This is one blade of a two-blade folding propeller that turns anticlockwise, seen from above. Datum is the rotor's axis. The blade swings on an 8 mm upright pin, 20 mm out, in a slot 8 mm high. The slot also holds a 0.5 mm washer and a spring washer that needs 1.2 mm. A fixed bar between the two blades has its face 8.8 mm out, and the blade should fold about 100° either way before it meets the bar. Neighbouring propellers allow a tip radius of 300 mm. In hover a blade lifts 21 N at 3,850 rpm, and at most 50 N at 5,900 rpm, acting about 198 mm out. Wet, -20 to 50 °C, with knocks in handling. Blades are paired by weight. We use 18,000 of this hand a year.

PA6-GF30 is tough and repeats well in weight. The blade is injection moulded and gated at the root, so that the fibres run along it.

The root is a 22 mm disc, 6.3 mm thick, which is what the slot leaves. A blade of about 45 g, centred 128 mm out, pulls 0.045 x 0.128 x 618² = 2,200 N. Beside the 8.2 mm hole that makes 25 MPa. A flat heel keeps 1 mm from the bar.

The neck is the weak place, so it keeps the full 6.3 mm at 17 mm width. A rigid blade would see 50 N x 162 mm / 112 mm³ = 72 MPa of bending, plus 21 MPa of pull, under the 110 MPa of damp nylon. Spin relieves the bending.

The chord is 52 mm a third of the way out and 15 mm at the tip, 295 mm out. Between them the pitch angle falls from 19° to 7°, close to a 9 inch pitch.

CAD program (CadQuery, mm):

```python
"""Propeller blade CCW. Along x from its pivot. The two of a rotor are paired within 0.1 g."""

import math
import cadquery as cq

BLADE_PIN_D = 8
BLADE_ROOT_D = 22
BLADE_ROOT_T = 6.3
BLADE_EDGE = 0.9
BLADE_CAMBER = 0.02  # of the chord, over what the thickness gives
BLADE_NECK_X, BLADE_NECK_W, BLADE_NECK_Y = 15.5, 17, 0.2  # as thick as the root; its flanks meet the hub's bar when the blade is folded
BLADE_ROWS = [(BLADE_NECK_X, BLADE_NECK_W, 0, BLADE_ROOT_T, BLADE_NECK_Y, BLADE_ROOT_T),
              (24, 19, 2, BLADE_ROOT_T, 0, 5.5), (48, 38, 16, 6.2, -2, 2.4), (78, 52, 19, 5.0, -4), (112, 52, 15, 4.0, -4),
              (160, 44, 11, 3.4, -3), (210, 35, 9, 2.8, -2), (250, 26, 7.5, 2.2, -2), (275, 15, 7, 1.6, -4)]
BLADE_HEEL = -10.2


def slope(angle):
    return math.tan(math.radians(angle))


def blade_section(x, chord, pitch, thick, sweep, edge=BLADE_EDGE):
    """A cambered aerofoil with blunt edges; the leading edge lies toward +y."""
    stations = [(1 - math.cos(math.pi * k / 8)) / 2 for k in range(9)]
    peak = 0.385 if chord > 25 else 0.5
    belly = [(math.sqrt(u) * (1 - u) if chord > 25 else math.sqrt(u * (1 - u))) / peak for u in stations]
    width = chord * math.cos(math.radians(pitch))
    upper, arch = (0.8, 4 * BLADE_CAMBER * chord) if chord > 25 or x > 100 else (0.5, 0)

    def side(share, sign):
        return [cq.Vector(x, y := sweep + width * (0.5 - u), y * slope(pitch) + arch * u * (1 - u) + sign * (edge / 2 + share * (thick - edge) * b))
                for u, b in zip(stations, belly)]

    top, under = side(upper, 1), side(1 - upper, -1)
    return cq.Wire.assembleEdges([
        cq.Edge.makeSpline(top, parameters=list(range(9))), cq.Edge.makeLine(top[-1], under[-1]),
        cq.Edge.makeSpline(under[::-1], parameters=list(range(9))), cq.Edge.makeLine(under[0], top[0])])


def blade_foil():
    return cq.Solid.makeLoft([blade_section(*row) for row in BLADE_ROWS])


root_r = BLADE_ROOT_D / 2
heel_angle = math.acos(BLADE_HEEL / root_r)
heel_y = root_r * math.sin(heel_angle)
mid_angle = (math.pi / 2 + heel_angle) / 2  # halfway along the arc from flank to heel
mid_x, mid_y = root_r * math.cos(mid_angle), root_r * math.sin(mid_angle)

root = (
    cq.Workplane("XY")
    .moveTo(0, root_r)
    .spline([(BLADE_NECK_X, BLADE_NECK_Y + BLADE_NECK_W / 2)], tangents=[(1, 0), (1, 0)], includeCurrent=True)
    .lineTo(BLADE_NECK_X, BLADE_NECK_Y - BLADE_NECK_W / 2)
    .spline([(0, -root_r)], tangents=[(-1, 0), (-1, 0)], includeCurrent=True)
    .threePointArc((mid_x, -mid_y), (BLADE_HEEL, -heel_y))
    .lineTo(BLADE_HEEL, heel_y)
    .threePointArc((mid_x, mid_y), (0, root_r))
    .close()
    .extrude(BLADE_ROOT_T / 2, both=True)
)

pin_hole = cq.Workplane("XY").circle((BLADE_PIN_D + 0.2) / 2).extrude(30, both=True)

result = root.union(cq.Workplane(obj=blade_foil())).cut(pin_hole)
```
